Two rings clamp the laminate hub of a robot's turning frame, one below it and one on top. Four are made a year.

Requirements, from the common axis:

- Eight M5 screws on a 65 mm circle, the first at 0°, pass through both rings and the frame into a slewing bearing.
- The lower ring fills a 6 mm gap between frame and bearing. The bearing's turning ring spans 55 to 85 mm in diameter; its fixed ring begins just outside and must not be touched.
- The upper ring carries a 2.5 kg barbell plate with a 26 mm bore. The plate's hub is at most 56 mm across, with a recess 6 mm deep outside it.
- Cable ties hold the plate, through its bore and round the ring's rim. They pass under the upper ring in two grooves in the frame's top, 8 mm wide and 2.5 mm deep, at 157.5° and 202.5°.
- The joint takes a tipping moment of 62 N m, in the wet.

Tipping loads the worst screw with 4 x 62,000 / (8 x 65) = 477 N. Under screw heads alone the laminate would be pressed locally, so a stiff metal ring spreads the clamping. A flat ring is a laser job; the screw holes are drilled afterwards to 5.5 mm, and black anodising protects it.

The gap below sets the thickness at 6 mm, and using the same ring on top saves a second drawing. An outside diameter of 78 leaves 3.75 mm of metal beyond the holes and stays 3.5 mm inside the edge of the bearing's turning ring. The 26 mm bore matches the barbell plate's, so the ties run straight down through plate and top ring.

On top, the 5 mm high screw heads begin 28.25 mm from the axis. They fit in the plate's recess, and the plate sits on its hub face.

The model, in CadQuery:

```python
"""Hub ring."""

import cadquery as cq

FRAME_T, INNER_Z, OUTER_Z = 22, 99, 177
INNER_TOP = INNER_Z + FRAME_T
CLEAR = {2.2: 2.5, 3: 3.4, 4: 4.5, 5: 5.5}  # clearance holes
HUB_BORE = 26
BLOCK_TOP = 16
BED_H = 12
RAIL_Z = INNER_TOP + BED_H
PLATE_Z = RAIL_Z + BLOCK_TOP
PLATE_T = 6
PLATE_TOP = PLATE_Z + PLATE_T
BEARING_T = 15
BEARING_INNER_PCD = 65
BEARING_HOLES = 8
SHIM_T = 1
BEARING_Z = PLATE_TOP + SHIM_T
RING_D, RING_T = 78, OUTER_Z - BEARING_Z - BEARING_T

ring = (
    cq.Workplane("XY")
    .circle(RING_D / 2)
    .circle(HUB_BORE / 2)
    .polarArray(BEARING_INNER_PCD / 2, 0, 360, BEARING_HOLES)
    .circle(CLEAR[5] / 2)
    .extrude(RING_T)
)

result = ring
```
